- Ends the swing of a welding robot's turret 171° each way from its middle position, should the control fail.
- Datum: the swing axis and the turret's flat underside. The part hangs from that underside, which has two M12 threads 148 mm from the axis, 32 mm to either side of the part's centre line.
- It meets an iron lug on the fixed base, opposite the middle position. The lug spans radii 121 to 158 mm and is 24.2 mm wide at the inner end, 35.9 mm at the outer. Its top is 62 mm below the datum face, and the base round its foot 76 mm below.
- A reducer flange of 125 mm radius fills the middle.
- The drive can push with 1,150 N·m, which must do no harm. A run-away brings about 1,100 J; the part may then be scrapped, but not the lug.
- Dust and spatter. 1,500 a year.

The part has to be strong under the drive and soft in a crash, so it is a finger of mild steel that bends. It is plasma-cut from 40 mm plate, with the profile in the plane of bending; the foot is then faced, drilled and spot-faced.

The drive's 1,150 N·m at 143 mm radius is 8 kN. At the 24 mm thick root, about 39 mm from the contact, that gives 82 MPa, well below yield. In a run-away the root yields: 40 × 24² / 4 = 5,760 mm³ at roughly 300 MPa is 1.7 kN·m, so 1,100 J bends it some 36°. That is to be tested.

The tongue narrows to 14 mm, which with this lug brings contact at 171°. A 24 mm tongue would force the lug's inner end down to 14 mm. Radii of 8 and 8.5 mm ease the steps. The foot is 94 mm wide and 20 mm thick, and starts 3 mm outside the reducer.

The part in CadQuery (millimetres):

```python
"""J1 stop. Z is the swing axis; the turret's underside is at Z = 300, and the part hangs down from it on the -X side."""

import cadquery as cq

CLEARANCE = {3: 3.4, 4: 4.5, 5: 5.5, 6: 6.6, 8: 9, 10: 11, 12: 13.5, 16: 18}
COUNTERBORE = {3: 6.5, 4: 8, 5: 10, 6: 11, 8: 15, 10: 18, 12: 20, 16: 34}

STOP_INNER, STOP_OUTER, STOP_THICK, STOP_TONGUE, STOP_FOOT, STOP_ROOT, STOP_TAPER, STOP_TIP = 128, 168, 24, 14, 94, 280, (256, 242), 227
J1_FLANGE = 300
STOP_MIDDLE = -(STOP_INNER + STOP_OUTER) / 2
STOP_BOLT_SIZE, STOP_BOLT_SPOTS, SPOT_FACE_DEEP = 12, ((-32, 0), (32, 0)), 1.5

# (u, v, corner radius)
J1_STOP_SIDE = (
    (STOP_FOOT / 2, J1_FLANGE, 0),
    (STOP_FOOT / 2, STOP_ROOT, 2),
    (STOP_THICK / 2, STOP_ROOT, 8.5),
    (STOP_THICK / 2, STOP_TAPER[0], 8),
    (STOP_TONGUE / 2, STOP_TAPER[1], 8),
    (STOP_TONGUE / 2, STOP_TIP, 2),
)
J1_STOP = (*[(-u, v, radius) for u, v, radius in J1_STOP_SIDE], *J1_STOP_SIDE[::-1])

stop = (
    cq.Workplane("YZ", origin=(-STOP_OUTER, 0, 0))
    .polyline([(u, v) for u, v, radius in J1_STOP])
    .close()
    .extrude(STOP_OUTER - STOP_INNER)
)
for u, v, radius in J1_STOP:
    if radius:
        stop = stop.edges("|X").edges(cq.selectors.NearestToPointSelector((STOP_MIDDLE, u, v))).fillet(radius)

# screw holes and spot faces, from below
stop = (
    stop.copyWorkplane(cq.Workplane("YX", origin=(STOP_MIDDLE, 0, STOP_ROOT)))
    .pushPoints(STOP_BOLT_SPOTS)
    .cboreHole(CLEARANCE[STOP_BOLT_SIZE], COUNTERBORE[STOP_BOLT_SIZE], SPOT_FACE_DEEP)
)

result = stop
```
